A robot arm's pitch joints are each turned by a hobby servo, and this part joins the servo's shaft to the link it swings. Heights are from the shaft's end, positive outward.

- The shaft has 25 spline teeth, 5.9 mm over the tips and 5.4 at the roots, 4.2 mm long, with an M3 thread in its end.
- The servo's bearing boss, 12 mm across, ends at -4.5 mm.
- An M3 pan-head screw, head 5.6 × 2.4 mm, holds the part on the shaft.
- The link is a 2.5 mm plate lying at +3 mm. It has an 8 mm centre hole and three M2.5 clearance holes on a 16 mm circle, at quarter turns. Its screws are 6 mm long.
- The servo stalls at 1.27 N m, and users will stall it.
- The link's angle on the shaft must be adjustable in steps under 5 degrees.
- Three per arm, 3,000 a year.

I turn this from 6061 bar, broach the spline and tap the screw holes. The disc is 28 mm across and 3.5 mm thick, which takes all the thread that a 6 mm screw leaves beyond the plate.

An 11 mm hub carries the spline down to 4.2 mm below the shaft's end, 0.3 clear of the servo's boss. A 1 mm groove at the socket's floor takes the broach's chips, and a small cone leads the shaft in. About 2.8 mm of full teeth remain. At stall they bear at 1,270 / (2.83 × 25 × 0.25 × 2.8) = 26 MPa if all share.

The retaining screw sits in a recess 1.5 mm deep, over a 1.5 mm web. Its head stands 0.9 mm proud, inside the link's centre hole. I tap four holes although the link uses three: quarter turns combined with 25 teeth give steps of 3.6 degrees.

The model, in CadQuery:

```python
"""Horn. z = 0 is the face that carries the link, so the shaft's end lies at z = -3; +z points outward."""

from math import cos, radians, sin
import cadquery as cq

M3_CLEAR = 3.4
M25 = 2.5
SPLINE_TEETH, SPLINE_D, SPLINE_ROOT, SPLINE_L, SPLINE_PLAY = 25, 5.9, 5.4, 4.2, 0.04
SPLINE_RELIEF_D, SPLINE_RELIEF, SPLINE_MOUTH_D = 7, 1, 6.2  # a groove that takes the broach's chips, and a lead-in
HORN_D, HORN_T, HORN_PCD, HORN_RECESS_D, HORN_RECESS = 28, 3.5, 16, 8, 1.5
HORN_HUB_D = 11
HORN_WEB = 1.5
HORN_RISE = HORN_WEB + HORN_RECESS  # from the shaft's end to the horn's face
HORN_H = HORN_RISE + SPLINE_L
EDGE = 0.3


def polar(radius, angle):
    return radius * cos(radians(angle)), radius * sin(radians(angle))


def ring_of(pcd, count, start=0):
    return [polar(pcd / 2, start + 360 * k / count) for k in range(count)]


HORN_HOLES = ring_of(HORN_PCD, 4)


def spline_points(play=0):
    """Corners of the 25T servo spline."""
    return [polar(((SPLINE_ROOT if k % 2 else SPLINE_D) + play) / 2, 180 * k / SPLINE_TEETH) for k in range(2 * SPLINE_TEETH)]


def spline_socket():
    """The room for a servo's shaft, from its end at z = 0 down: chip groove, teeth and lead-in."""
    teeth = cq.Workplane("XY").polyline(spline_points(SPLINE_PLAY)).close().extrude(-SPLINE_L)
    groove = cq.Workplane("XY").circle(SPLINE_RELIEF_D / 2).extrude(-SPLINE_RELIEF)
    mouth = cq.Workplane(
        obj=cq.Solid.makeCone(SPLINE_MOUTH_D / 2, SPLINE_MOUTH_D / 2 - 1, 1, pnt=cq.Vector(0, 0, -SPLINE_L))
    )
    return teeth.union(groove).union(mouth)


diameter = HORN_D
thread = M25
places = HORN_HOLES

hub = cq.Workplane("XY").circle(HORN_HUB_D / 2).extrude(-HORN_H)

result = (
    cq.Workplane("XY")
    .circle(diameter / 2)
    .extrude(-HORN_T)
    .union(hub)
    .faces("<Z or >Z")
    .edges()
    .chamfer(EDGE)
    .faces(">Z")
    .workplane(origin=(0, 0, 0))
    .cboreHole(M3_CLEAR, HORN_RECESS_D, HORN_RECESS)
    .cut(spline_socket().translate((0, 0, -HORN_RISE)))
    .pushPoints(places)
    .hole(thread)
)
```
